Job: join a toy car's leg to its chassis, turning in the chassis and carrying the leg's first hinge.

Origin on the hinge axis (z); x points away from the car. In mm.
- Chassis bearing: 14.8 bore, x -24.5 to -17.
- Inner shaft: 8.6 square with 1.5 corner radii, x -24.5 to -9, narrowing 0.7° a side; 1.6 cross holes at x -11.5, along y, for 2 mm screws 5 long.
- Link: tongue 7 thick, flanks 7.3 from its centreline. It swings 93° each way and must stop there.
- Hinge pin, entering from +z: head 11, with two ears 2 wide and 3 deep, 14.2 over both, that must not turn; shank 6. It slides 1 at every click.
- Spring on the shank: 8.6 across, 5.8 long, ending on a 10 mm washer at z -10.55. It presses 46 to 63 N.
- A lead of two 0.8 wires passes from shaft to tongue.
- Hinge torque 0.45 N m.
- 400,000 yearly.

I shape the fork as a 14.6 mm sleeve running into a cross barrel, 14.8 mm across and 21.5 mm long. ABS is stiff enough and injection moulding gives it in one shot: the mould halves form the slot, and slides form the bores.

The slot is 7.2 mm wide at its middle and opens slightly outward. Its end is also the stop. For a flank 7.3 mm off centre to land at 93°, it must lie 7.3 x (1 + sin 3°) / cos 3° = 7.7 mm from the hinge.

The upper cheek is bored 11.3 mm for the pin's head, with two notches for the ears. At 0.45 N m each ear presses with about 35 N, or 12 MPa while the pin is lifted 1 mm. The lower cheek keeps a 1.1 mm floor under the spring.

The square hole leaves 1.8 mm of sleeve at its corners. The screw heads sit on seats 5.2 mm from the axis, below the sleeve's surface.

The part in CadQuery (millimetres):

```python
"""Root fork. The hip's fork and the sleeve that turns in the chassis; the hip is at the origin."""

import math
import cadquery as cq

HIP_X = 42.5
KNUCKLE_SWING = 93  # each way
DRAFT = 0.7  # degrees
PLAY = 0.2  # running fits, on the diameter
CLEAR_D = 2.2
SEAT_D = 4.2
TUBE_D = 14.6
KNUCKLE_D = 14.8
KNUCKLE_L, KNUCKLE_EDGE = 21.5, 0.4
TONGUE_T = 7
FORK_GAP = TONGUE_T + 0.3
OVERSWING = math.radians(KNUCKLE_SWING - 90)
SLOT_END = TUBE_D / 2 * (1 + math.sin(OVERSWING)) / math.cos(OVERSWING)  # the fork's slot ends where it stops the tongue
CAP_D = 11
EAR_W, EAR_H = 2, 3
SHANK_D = 6
SPRING_FLOOR = 1.1
SPRING_Z = -FORK_GAP / 2 - SPRING_FLOOR
SLEEVE_X = 18  # inner end of the root fork
ROOT_SCREW_X, ROOT_SEAT = 31, 5.2
SQUARE = 8.6
SIDES = (1, -1)


def tan(degrees):
    return math.tan(math.radians(degrees))


def boss(z, d, height, way, draft=DRAFT):
    """A round boss or cored pocket, d across at its foot, that narrows along way."""
    cone = cq.Solid.makeCone(
        d / 2, d / 2 - height * tan(draft), height, cq.Vector(0, 0, z), cq.Vector(0, 0, way)
    )
    return cq.Workplane(obj=cone)


def barrel(side):
    """One half of a knuckle, with its edge broken."""
    length = KNUCKLE_L / 2 - KNUCKLE_EDGE
    edge = boss(side * length, KNUCKLE_D - 2 * length * tan(DRAFT), KNUCKLE_EDGE, side, 45)
    return boss(0, KNUCKLE_D, length, side).union(edge)


def cheek(side):
    """The bore of one barrel of a fork: for the detent pin's head and ears on the cap side, for the spring on the other."""
    end = side * KNUCKLE_L / 2
    depth = KNUCKLE_L / 2 + (-FORK_GAP / 2 + 0.5 if side > 0 else SPRING_Z)
    bore = boss(end, CAP_D + PLAY + 0.1, depth, -side)
    bore = bore.union(boss(end, CAP_D + PLAY + 0.6, 0.3, -side, 45))
    if side > 0:
        tip = EAR_W / 2 + 0.05
        root = tip + (EAR_H + 0.3) * tan(DRAFT)
        floor = end - EAR_H - 0.3
        ears = (
            cq.Workplane("XZ")
            .polyline([(-tip, floor), (tip, floor), (root, end), (-root, end)])
            .close()
            .extrude(KNUCKLE_D, both=True)
        )
        return bore.union(ears)
    shank = cq.Workplane("XY", origin=(0, 0, -1)).circle((SHANK_D + PLAY) / 2).extrude(-KNUCKLE_L / 2)
    return bore.union(shank)


def square_section(width):
    return cq.Sketch().rect(width, width).vertices().fillet(1.5)


def root_socket():
    """The square hole in the root fork, with its lead-in."""
    mouth = cq.Workplane("YZ", origin=(SLEEVE_X - HIP_X, 0, 0))
    socket = mouth.placeSketch(square_section(SQUARE + 0.1)).extrude(
        HIP_X - SLEEVE_X - SLOT_END + 0.3, taper=DRAFT
    )
    lead = mouth.placeSketch(square_section(SQUARE + 0.8)).extrude(0.4, taper=45)
    return socket.union(lead)


def fork_slot():
    """One half of the tongue's slot, from the middle out to -y; it widens outward."""
    start = -SLOT_END + TUBE_D / 2 * tan(DRAFT)
    more = 2 * KNUCKLE_D * tan(DRAFT)
    return (
        cq.Workplane("XZ", origin=(start + KNUCKLE_D, 0, 0))
        .rect(2 * KNUCKLE_D, FORK_GAP - 0.1)
        .workplane(offset=KNUCKLE_D)
        .rect(2 * KNUCKLE_D + more, FORK_GAP - 0.1 + more)
        .loft(ruled=True)
    )


inner, screw = SLEEVE_X - HIP_X, ROOT_SCREW_X - HIP_X
fork = cq.Workplane("YZ", origin=(inner, 0, 0)).circle(TUBE_D / 2).extrude(-inner)
for side in SIDES:
    fork = fork.union(barrel(side))

slot = fork_slot()
fork = fork.cut(slot).cut(slot.mirror("XZ"))

for side in SIDES:
    fork = fork.cut(cheek(side))
fork = fork.cut(root_socket())

fork = fork.cut(
    cq.Workplane("XZ", origin=(screw, 0, 0)).circle(CLEAR_D / 2).extrude(TUBE_D, both=True)
)
for side in SIDES:
    seat = (
        cq.Workplane("XZ", origin=(screw, side * ROOT_SEAT, 0))
        .circle(SEAT_D / 2)
        .extrude(-side * TUBE_D)
    )
    fork = fork.cut(seat)

result = fork
```
